Four of these screws hold a small motor together: they pull its two end caps onto the stator between them. That makes 120,000 screws a year.

Measure from the seat under the screw's head. The seat lies in a recess 2.5 mm deep, 5.9 mm across at its floor, and nothing may stand out of it. From there the screw passes 38 mm of clearance holes, the tightest 3.2 mm across. Then an M3 thread begins in cast aluminium. At 42 mm another screw, coming from the far end, blocks the hole.

The tightening torque is 0.5 N m. The assembler already has a 2 mm hexagon key in hand for the gearbox's M2.5 screws, and would like to keep it there. The motor runs indoors.

No catalogue length fits. A 40 mm screw would have only 2 mm in the thread, and a 45 mm one would hit the screw beyond. At 41.5 mm it engages 3.5 mm and stops 0.5 mm short.

At 120,000 a year a special is worth its tools: cold headed in 23MnB4 in two blows, thread rolled, zinc plated. A torque of 0.5 N m gives about 0.5 / (0.2 x 0.003) = 830 N, or 830 / 5.03 = 165 MPa in the thread, a light load for this steel.

The pan head is 5.6 mm across and 2.4 high, so it lies 0.1 mm below the recess's edge. Its hexagon socket is 2 mm across flats for the key in use. The socket is 1.5 mm deep and leaves 0.9 mm of head under it.

The rolled thread stops one pitch, 0.5 mm, below the head, where the blank stays 2.7 mm. The tip has a 0.3 mm chamfer to find the thread.

The model, in FreeCAD:

```python
"""Tie screw. Its length suits the stack; the rolled thread stops one pitch short of the head."""

import math

import FreeCAD as App
import Part
from FreeCAD import Vector

M3 = 3
TIE_L = 41.5
M3_PITCH = 0.5
M3_BLANK = 2.7
PAN_D = 5.6
PAN_H = 2.4
PAN_R = 1.2
HEX_AF = 2
RECESS_DEPTH = 1.5
EDGE = 0.3


def disc(d, z0, z1):
    """A round boss or hole between two heights."""
    return Part.makeCylinder(d / 2, z1 - z0, Vector(0, 0, z0))


def pan_screw(length):
    """M3 with the pan head of ISO 7045, before its recess."""
    head = disc(PAN_D, 0, PAN_H)
    top = max(head.Edges, key=lambda e: e.CenterOfMass.z)
    head = head.makeFillet(PAN_R, [top])
    shank = disc(M3, -length, 0)
    tip = min(shank.Edges, key=lambda e: e.CenterOfMass.z)
    shank = shank.makeChamfer(EDGE, [tip])
    return head.fuse(shank).removeSplitter()


screw = pan_screw(TIE_L)

# socket for the same 2 mm key as the gearbox's M2.5 screws
hex_r = HEX_AF / 2 / math.cos(math.radians(30))
corners = [
    Vector(hex_r * math.cos(math.radians(60 * i)), hex_r * math.sin(math.radians(60 * i)), PAN_H)
    for i in range(6)
]
socket = Part.Face(Part.makePolygon(corners + corners[:1])).extrude(Vector(0, 0, -RECESS_DEPTH))
screw = screw.cut(socket)

relief = disc(2 * M3, -M3_PITCH, 0).cut(disc(M3_BLANK, -M3_PITCH, 0))
screw = screw.cut(relief)

result = screw.removeSplitter()
Part.show(result)
```
